- Intermediate reduction in a small robot joint, turning freely on a fixed hardened pin, 2.5 mm across.
- Take the pin's axis and the joint's front face as zero; z runs inward, in mm.
- Input: an 11-tooth steel pinion, module 0.4, shift +0.4, at 10.2 centres, z 3.7–6.6.
- Output: a 37-tooth steel wheel, module 0.5, shift -0.4, at 12 centres on the opposite side, z 6.5–10.1. Its 7 mm shaft runs forward from there, with a 0.5 fillet at the wheel's face.
- Both meshes have 20 degrees of pressure angle. For backlash, the input pinion's teeth are 0.02 thinner, and the output wheel's 0.055. Moulded seats may bring the centres 0.1 too close.
- A fixed pad ends at z 3.8; another gear on the pin starts at z 10.4.
- At stall: 184 N tangential on the output mesh, 67 N on the input. Speed 161 rpm. Greased.
- The shop cannot grind bores under 3 mm. 10,000 a year.

The centres fix the counts: 2 × 10.2 / 0.4 - 11 = 40 teeth in, and 2 × 12 / 0.5 - 37 = 11 out. With 184 N on 11 small teeth I use 16MnCr5, case hardened.

Wheel and pinion are one metal injection moulding, parted where they meet. That leaves no joint to slip between them.

The wheel is 2.3 wide and 16.5 over its tips, which passes the 7 mm shaft with 0.26 to spare, and the fillet at its foot with 0.19. The pinion is 4.1 long, so it covers the mating wheel's full width. The whole gear fills z 3.9 to 10.3 and keeps 0.1 at each end.

A shift of +0.4 gives the pinion a 4.5 mm root, and almost 1 mm of steel over the bore. The bore is 2.53, too small to grind here, so it is reamed before hardening and gauged afterwards. The wheel's teeth are 0.06 thinner and the pinion's 0.025, which with their mates' thinning gives each mesh 0.08 of backlash. Centres 0.1 too close take 2 × 0.1 × tan 20° = 0.073 of it, so both meshes stay free, and roots 0.4 module deeper than the mate's tips stay clear.

The part in FreeCAD (millimetres):

```python
"""Third gear. The wheel's front face lies on z = 0, which is z 3.9 in the joint, and the pinion points inward, to +Z."""

import math
import FreeCAD as App
import Part
from FreeCAD import Vector


class Gear:
    """An involute spur gear."""

    def __init__(
        self,
        module,
        teeth,
        shift=0,
        pressure_angle=20,
        thinning=0.05,  # of the module
        clearance=0.4,  # of the module, from its root to its mate's tip
    ):
        self.module = module
        self.teeth = teeth
        self.shift = shift
        self.pressure_angle = pressure_angle
        self.thinning = thinning
        self.clearance = clearance

    @property
    def pitch_d(self):
        return self.module * self.teeth

    @property
    def tip_d(self):
        return self.pitch_d + 2 * self.module * (1 + self.shift)

    @property
    def root_d(self):
        return self.tip_d - 2 * self.module * (2 + self.clearance)

    @property
    def backlash(self):
        return round(self.thinning * self.module, 3)


WHEEL_3 = Gear(0.4, 40, -0.4, thinning=0.15)
PINION_3 = Gear(0.5, 11, 0.4)
LONG_PIN_D = 2.5
PIN_PLAY = 0.03
BREAK = 0.1
WHEEL_3_W = 2.3
PINION_3_W = 4.1


def prism(face, start, end):
    """Extrudes a face from one depth to another."""
    return face.translated(Vector(0, 0, start)).extrude(Vector(0, 0, end - start))


def turned(points):
    """A solid of revolution about Z through (diameter, z) points."""
    # Starting on -X keeps the seam in a gap between the pinion's teeth
    outline = [Vector(-d / 2, 0, z) for d, z in points]
    face = Part.Face(Part.makePolygon(outline + outline[:1]))
    return face.revolve(Vector(0, 0, 0), Vector(0, 0, 1), 360)


def flank(gear, tip_d, foot_d):
    """(radius, half the tooth's angle) at five places along an involute flank, from its foot to the tip."""
    pressure = math.radians(gear.pressure_angle)
    base = gear.pitch_d / 2 * math.cos(pressure)
    thickness = gear.module * (math.pi / 2 + 2 * gear.shift * math.tan(pressure)) - gear.backlash
    foot = max(base, foot_d / 2)
    radii = [foot + (tip_d / 2 - foot) * (k / 4) ** 1.5 for k in range(5)]
    involute = lambda angle: math.tan(angle) - angle
    return [(r, math.degrees(thickness / gear.pitch_d + involute(pressure) - involute(math.acos(min(base / r, 1))))) for r in radii]


def polar(r, angle):
    return Vector(r * math.cos(math.radians(angle)), r * math.sin(math.radians(angle)), 0)


def teeth(gear, tip_d=None):
    """A gear's outline with round roots, and one tooth on +X."""
    tip_d, foot_r = tip_d or gear.tip_d, gear.root_d / 2 + (gear.clearance + 0.05) * gear.module
    side = flank(gear, tip_d, 2 * foot_r)
    foot, tip, step = side[0][1], side[-1][1], 360 / gear.teeth
    edges = []
    for middle in (k * step for k in range(gear.teeth)):
        sides = []
        for way in (-1, 1):
            rising = []
            if side[0][0] > foot_r:
                rising.append(Part.LineSegment(polar(foot_r, middle + way * foot), polar(side[0][0], middle + way * foot)).toShape())
            curve = Part.BSplineCurve()
            curve.interpolate([polar(r, middle + way * angle) for r, angle in side])
            rising.append(curve.toShape())
            sides.append(rising)
        top = Part.Arc(polar(tip_d / 2, middle - tip), polar(tip_d / 2, middle), polar(tip_d / 2, middle + tip)).toShape()
        root = Part.Arc(polar(foot_r, middle + foot), polar(gear.root_d / 2, middle + step / 2), polar(foot_r, middle + step - foot)).toShape()
        edges += sides[0] + [top] + sides[1][::-1] + [root]
    return Part.Face(Part.Wire(edges))


def pinion(form, start, end):
    """Teeth from a wheel's face to a free end with a broken edge."""
    blank = turned([(0, start), (form.tip_d, start), (form.tip_d, end - 2 * BREAK), (form.tip_d - 4 * BREAK, end), (0, end)])
    return prism(teeth(form, form.tip_d + 0.02), start, end).common(blank)


def running_bore(pin_d, start, end, stock):
    d, mouth = pin_d + PIN_PLAY - stock, BREAK + stock / 2
    return turned([(0, start), (d + 2 * mouth, start), (d, start + mouth), (d, end - mouth), (d + 2 * mouth, end), (0, end)])


stock = 0
wheel_form = WHEEL_3
wheel_w = WHEEL_3_W
pinion_form = PINION_3
pinion_w = PINION_3_W

gear = prism(teeth(wheel_form), 0, wheel_w)
gear = gear.fuse(pinion(pinion_form, wheel_w, wheel_w + pinion_w))
gear = gear.cut(running_bore(LONG_PIN_D, 0, wheel_w + pinion_w, stock))

result = gear.removeSplitter()
Part.show(result)
```
